The last pinion of a servo's gear train drives the output wheel and carries a wheel of its own. Heights count from the top of the lower bush's flange.
- Output wheel: module 0.6, 45 teeth, shift -0.4, axis 17.1 mm away, from 0.3 to 7.4; ratio 3.75.
- Carried wheel: from 7.7 to 11.7, fitted from above. Its bore is an 8.00 mm round for the lower 2 mm. Above that it is toothed to suit this pinion's own teeth, between 6.7 and 7.6 mm across. It has 39 teeth of module 0.5 and is driven on the side away from the output wheel.
- Bushes: 5.50 mm bores, from -3.3 to 0 and from 12.2 to 15.5; the carried wheel must not rub on the upper flange.
- Peak torque 3.2 N m in both directions, 188 rpm unloaded. Bushes may bear 50 MPa.
- It runs in grease in a closed case, and 500 are needed each year.

With 45 teeth on the wheel, the ratio asks for 12 here, shifted by +0.4. The mesh passes about 890 N, so the pinion is 16MnCr5, hobbed and case-hardened, with its journals and pilot ground.

The journals are cut in one with the teeth, 5.48 mm across. That is below the 6.18 mm root, so the hob clears them. With the carried wheel's tooth force added, the lower bush carries about 690 N on at least 2.6 mm of length, or 48 MPa at most.

The carried wheel needs no key. Over the top 2.3 mm the pinion's own teeth are shortened to 7.5 mm and drive the wheel's toothed bore. Below them the tooth tips are ground to 8.02 mm, as a pilot that centres and grips it. The full teeth, 8.88 mm across, form the shoulder it is pressed against.

The tooth section is 12 mm long and ends 0.3 mm above the wheel, so the pinion's end meets the bush flange and the wheel runs clear.

The part in CadQuery (millimetres):

```python
"""Third pinion. Cut on its shaft. Its end stands proud of the wheel, which so runs clear of the bushes' flanges. At peak torque the lower bush bears up to 48 MPa.
Drawn upside down: z = 0 is the upper end of the teeth, 12 mm above the lower bush's flange, and z counts downward."""

from math import acos, cos, pi, radians, sin, tan
import cadquery as cq

LEAD_IN = 0.3
PRESS = 0.02
PRESSURE_ANGLE = 20
CLOSE_BACKLASH = 0.01
THIRD_PINION = (0.6, 12, 0.4, CLOSE_BACKLASH)
THIRD_FACE = 4
OUTPUT_FACE = 7.1
GEAR_GAP = 0.3
GEAR_CHAMFER = 0.2
THIRD_SEAT = (7.6, 6.7)
THIRD_PILOT_L = 2
THIRD_PILOT_D = 8
SEAT_CLEAR = 0.1
THIRD_BORE = 5.5
JOURNAL_PLAY = 0.02
JOURNAL_L = 3.2
PINION_L = OUTPUT_FACE + THIRD_FACE + 3 * GEAR_GAP
THIRD_SEAT_L = THIRD_FACE + GEAR_GAP


def turned(points):
    """A section of (radius, height) corners, turned about z."""
    return cq.Workplane("XZ").polyline(points).close().revolve(360, (0, 0, 0), (0, 1, 0))


def tip_d(gear):
    module, teeth, shift, _ = gear
    return module * (teeth + 2 + 2 * shift)


def gear_plan(gear):
    """Involute teeth with round roots; one tooth is centred on +x."""
    module, teeth, shift, backlash = gear
    alpha = radians(PRESSURE_ANGLE)
    base, floor, tip = module * teeth / 2 * cos(alpha), tip_d(gear) / 2 - 2.25 * module, tip_d(gear) / 2
    foot, step = max(base, floor + 0.3 * module), 2 * pi / teeth
    half = (pi / 2 + 2 * shift * tan(alpha) - backlash / module) / teeth + tan(alpha) - alpha
    flank = [(r, half - tan(acos(base / r)) + acos(base / r)) for r in (foot + (tip - foot) * share for share in (0, 0.15, 0.4, 0.7, 1))]

    def at(r, angle):
        return r * cos(angle), r * sin(angle)

    plan = cq.Workplane("XY").moveTo(*at(foot, -flank[0][1]))
    for k in range(teeth):
        mid = k * step
        plan = (
            plan.spline([at(r, mid - a) for r, a in flank[1:]], includeCurrent=True)
            .threePointArc(at(tip, mid), at(tip, mid + flank[-1][1]))
            .spline([at(r, mid + a) for r, a in reversed(flank[:-1])], includeCurrent=True)
            .threePointArc(at(floor, mid + step / 2), at(foot, mid + step - flank[0][1]))
        )
    return plan.close()


def third_seat_profile():
    """Radius and height of the driving teeth and the pilot, out to the pinion's tips."""
    drive_r, pilot_r, step = (THIRD_SEAT[0] - SEAT_CLEAR) / 2, (THIRD_PILOT_D + PRESS) / 2, THIRD_SEAT_L - THIRD_PILOT_L
    return [(drive_r - GEAR_CHAMFER, 0), (drive_r, GEAR_CHAMFER), (drive_r, step), (pilot_r, step + LEAD_IN), (pilot_r, THIRD_SEAT_L),
            (tip_d(THIRD_PINION) / 2, THIRD_SEAT_L)]


def pinion(gear, length, seat_profile):
    """Teeth along the whole length, with a lead-in at the far end, and shortened where a wheel sits."""
    clear, lead_r = tip_d(gear), tip_d(gear) / 2 - GEAR_CHAMFER
    return (
        gear_plan(gear)
        .extrude(length)
        .cut(turned([(lead_r, length), (lead_r + 1, length - 1), (clear, length)]))
        .cut(turned([*seat_profile[:-1], (clear, seat_profile[-1][1]), (clear, 0)]))
    )


result = (
    cq.Workplane("XY", origin=(0, 0, -JOURNAL_L))
    .circle((THIRD_BORE - JOURNAL_PLAY) / 2)
    .extrude(PINION_L + 2 * JOURNAL_L)
    .edges("%CIRCLE")
    .chamfer(GEAR_CHAMFER)
    .union(pinion(THIRD_PINION, PINION_L, third_seat_profile()))
)
```
